- Mounts a small servo motor in the back wall of a robot's elbow and lets its toothed belt be tensioned. Two per robot, 600 a year.
- Datum: the motor's axis in its middle position.
- Motor: 60 mm square, 50 mm pilot, four screw holes for M4 on a 70 mm circle at the corners. Its screws are driven from the motor's side.
- Wall: a window 66 mm square, through which the motor hangs inward. M5 threads at ±42 mm across and ±11 mm up.
- The second motor's axis lies 61.9 mm below the first and 8 mm to the side, so the two windows run into one another. Each motor has its own plate.
- The rear cover goes over both plates. One of its screw flutes fills the upper outer corner at the upper motor, from 46 mm across and 23 mm up, rounded 11.5 mm.
- The belt runs on the outer side, up to 24° off the horizontal, and its centres must adjust by at least 2 mm.
- The belt pulls the shaft with up to 100 N, at most 31 mm in front of the wall.

The motor has to pass the window, so the plate lies on the outside of the wall and bridges the opening sideways. It is 102 mm long and rests on 18 mm of wall at each side. Its height of 61 mm carries the motor and must not grow, for the other plate lies 0.9 mm away; the play of the screws in their slots can take 0.5 mm of that. The corners are cut off, which keeps the upper plate over 3 mm clear of the cover's flute.

Tension comes from four slots, 8.5 × 5.5 mm, lying level. Round a 5 mm screw they give 3.5 mm of travel, and 3.2 mm along a belt that runs 24° off. So one plate serves both motors, whose belts lean differently. M5 screws with washers clamp it.

The motor's screws come from behind, so the plate needs threads. In 4.76 mm of mild steel M4 gets over six turns. The belt's 3 N m of tilt is little for that thickness.

Outline and slots are laser-cut. The 50 mm pilot bore and the threads are machined in one set-up, so that the motor sits true to its screws.

The part in CadQuery (millimetres):

```python
"""Motor plate."""

import cadquery as cq

LEAD_IN = 0.5
PLATE = 4.76
CLEARANCE = {3: 3.4, 4: 4.5, 5: 5.5, 6: 6.6, 8: 9, 10: 11, 12: 13.5, 16: 18}


def grid(xs, ys):
    return [(x, y) for x in xs for y in ys]


WRIST_MOTOR = {"pilot": 50, "circle": 70, "screw": 4}
MOTOR_PLATE_OUTLINE = [(x * i, y * i) for i in (1, -1) for x, y in ((-38, -30.5), (38, -30.5), (51, -18), (51, 18))]
PLATE_SLOTS = grid((-42, 42), (-11, 11))

plate = (
    cq.Workplane("XY")
    .polyline(MOTOR_PLATE_OUTLINE)
    .close()
    .extrude(PLATE)
    .edges("|Z")
    .fillet(3)
)

# Motor pilot, with its lead-in on the underside
plate = (
    plate.faces(">Z")
    .workplane(origin=(0, 0, 0))
    .hole(WRIST_MOTOR["pilot"])
    .faces("<Z")
    .edges(cq.selectors.RadiusNthSelector(-1))
    .chamfer(LEAD_IN)
)

# Slots for the plate's screws
plate = (
    plate.faces(">Z")
    .workplane(origin=(0, 0, 0))
    .pushPoints(PLATE_SLOTS)
    .slot2D(8.5, CLEARANCE[5])
    .cutThruAll()
)

# Tapped holes for the motor's screws
plate = (
    plate.faces(">Z")
    .workplane(origin=(0, 0, 0))
    .polarArray(WRIST_MOTOR["circle"] / 2, 45, 360, 4)
    .hole(WRIST_MOTOR["screw"])
)

result = plate
```
